Cross wall of a patrol robot's base, used in two pairs, one pair at each axle. All four should be the same piece.
- Datum: middle of the robot, top of the 2 mm steel floor it stands on, the wall's face toward the axle.
- A rocking axle's 16 mm pin crosses the rear pair at height 59. A 4 mm dowel beside it, 13.5 mm lower, stops it turning.
- A sill puts 660 N upward on each rear wall at the pin.
- Two rails, 40 mm wide, lie at ±142 over a deck skin whose underside is at height 137. Their M5 screws stand 18 mm off the datum face, away from the axle.
- The outer two walls hold side panels, whose inner faces lie at ±248, on 20 mm long M4 standoffs. These are pressed into the wall's side faces at ±231, heights 61 and 119, also 18 mm off.
- Each wheel's cable passes a 16 mm gland at ±195, height 116. Other cables need wide openings.
- Damp and dust. 120 a year.

The wall joins a steel floor and carries shocks, so it is 3 mm S235, laser-cut, folded and welded, then powder coated with the floor. Two 30 mm tenons locate it in the floor for welding.

Four folded tabs give the rails and panels their screw faces without extra brackets. They all fold to the same side, away from the axle.

A large window on each side passes the cables. What remains has to lead the pin's 660 N outward, so I keep a middle pillar 64 mm wide, a 19 mm strip above each window, and a haunch of 80 × 40 mm at each foot of the pillar. The window steps round the gland, so its corner stays solid.

I estimate about 166 MPa at the worst place, against 235. That is to be confirmed by a load test.

CAD program (CadQuery, mm):

```python
"""Bulkhead."""

from math import sqrt
import cadquery as cq

CLINCH_HOLE = {3: 4.2, 4: 5.4, 5: 6.4, 6: 8.7}
STANDOFF_HOLE = {3: 4.2, 4: 7.1}
DECK_Z = 400
SHELL_T = 2
FLOOR_Z = 259
FLOOR_T = 2
FLOOR_TOP = FLOOR_Z + FLOOR_T
FRAME_T, FRAME_R = 3, 3
BULKHEAD_HALF = 231
BULKHEAD_TAB = 21
TENON = (60, 30)
BULKHEAD_H = DECK_Z - SHELL_T - FLOOR_TOP
BULKHEAD_WINDOW = ((32, 205), (19, 112))
GLAND_AT = (195, 377)
GLAND_ROOM = 22
BULKHEAD_HAUNCH = (80, 40)  # run and rise of the brace at each foot of the middle pillar, which carries the rear axle's pin
TAB_HOLE, PANEL_SCREW_Z = 18, (322, 380)
PIVOT_Z = 320
PIVOT_D = 16
PIN_KEY_D = 4
PIN_KEY_AT = 13.5
RAIL_X = 142
RAIL_W = 40


def flange(width, length, radius=3):
    """A bend from the origin up and back, and the flat that follows it along +y."""
    outer, inner = FRAME_T + FRAME_R, FRAME_R
    c = sqrt(0.5)
    return (
        cq.Workplane("YZ")
        .moveTo(0, 0)
        .threePointArc((outer - outer * c, outer * c), (outer, outer))
        .lineTo(outer + length, outer)
        .lineTo(outer + length, inner)
        .lineTo(outer, inner)
        .threePointArc((outer - inner * c, inner * c), (FRAME_T, 0))
        .close()
        .extrude(width / 2, both=True)
        .edges("|Z").edges(">Y")
        .fillet(radius)
    )


def window():
    """A bulkhead's window; its upper outer corner stays, for the gland of a wheel's cable."""
    (near, far), (low, high) = BULKHEAD_WINDOW
    x, z = GLAND_AT[0] - GLAND_ROOM, GLAND_AT[1] - FLOOR_TOP - GLAND_ROOM
    (run, rise), r, step_r = BULKHEAD_HAUNCH, 12, 8
    return (
        cq.Workplane("XZ")
        .polyline([(near, low + rise), (near + run, low), (far, low), (far, z), (x, z), (x, high), (near, high)])
        .close()
        .extrude(-FRAME_T)
        .edges("|Y").filter(lambda e: abs(e.Center().x - x) > 0.1)
        .fillet(r)
        .edges("|Y").filter(lambda e: abs(e.Center().x - x) < 0.1)
        .fillet(step_r)
    )


setback = FRAME_T + FRAME_R
half, top = BULKHEAD_HALF - setback, BULKHEAD_H - setback
side_from, side_to = PANEL_SCREW_Z[0] - FLOOR_TOP - 10, PANEL_SCREW_Z[1] - FLOOR_TOP + 10

bulkhead = (
    cq.Workplane("XY")
    .box(2 * half, FRAME_T, top, centered=(True, False, False))
    .edges("|Y").edges("<Z")
    .fillet(3)
    .edges("|Y").edges(">Z")
    .fillet(1.5)
)
tenon = cq.Workplane("XY").box(TENON[1], FRAME_T, FLOOR_T, centered=(True, False, False))
rail_tab = flange(RAIL_W, BULKHEAD_TAB)
side_tab = flange(side_to - side_from, BULKHEAD_TAB)
for way in (1, -1):
    bulkhead = (
        bulkhead
        .union(tenon.translate((way * TENON[0], 0, -FLOOR_T)))
        .union(rail_tab.translate((way * RAIL_X, 0, top)))
        .union(
            side_tab
            .rotate((0, 0, 0), (0, 1, 0), way * 90)
            .translate((way * half, 0, (side_from + side_to) / 2))
        )
    )

opening = window()
bulkhead = bulkhead.cut(opening).cut(opening.mirror("YZ"))

pivot_z, gland_z = PIVOT_Z - FLOOR_TOP, GLAND_AT[1] - FLOOR_TOP
bulkhead = (
    bulkhead
    .copyWorkplane(cq.Workplane("XZ"))
    .pushPoints([(0, pivot_z)])
    .hole(PIVOT_D + 0.2, FRAME_T)
    .copyWorkplane(cq.Workplane("XZ"))
    .pushPoints([(0, pivot_z - PIN_KEY_AT)])
    .hole(PIN_KEY_D + 0.3, FRAME_T)
    .copyWorkplane(cq.Workplane("XZ"))
    .pushPoints([(-GLAND_AT[0], gland_z), (GLAND_AT[0], gland_z)])
    .hole(16.3, FRAME_T)
    .copyWorkplane(cq.Workplane("XY", origin=(0, 0, BULKHEAD_H)))
    .pushPoints([(-RAIL_X, TAB_HOLE), (RAIL_X, TAB_HOLE)])
    .hole(CLINCH_HOLE[5], FRAME_T)
    .copyWorkplane(cq.Workplane("YZ", origin=(BULKHEAD_HALF, 0, 0)))
    .pushPoints([(TAB_HOLE, z - FLOOR_TOP) for z in PANEL_SCREW_Z])
    .hole(STANDOFF_HOLE[4])
)

result = bulkhead
```
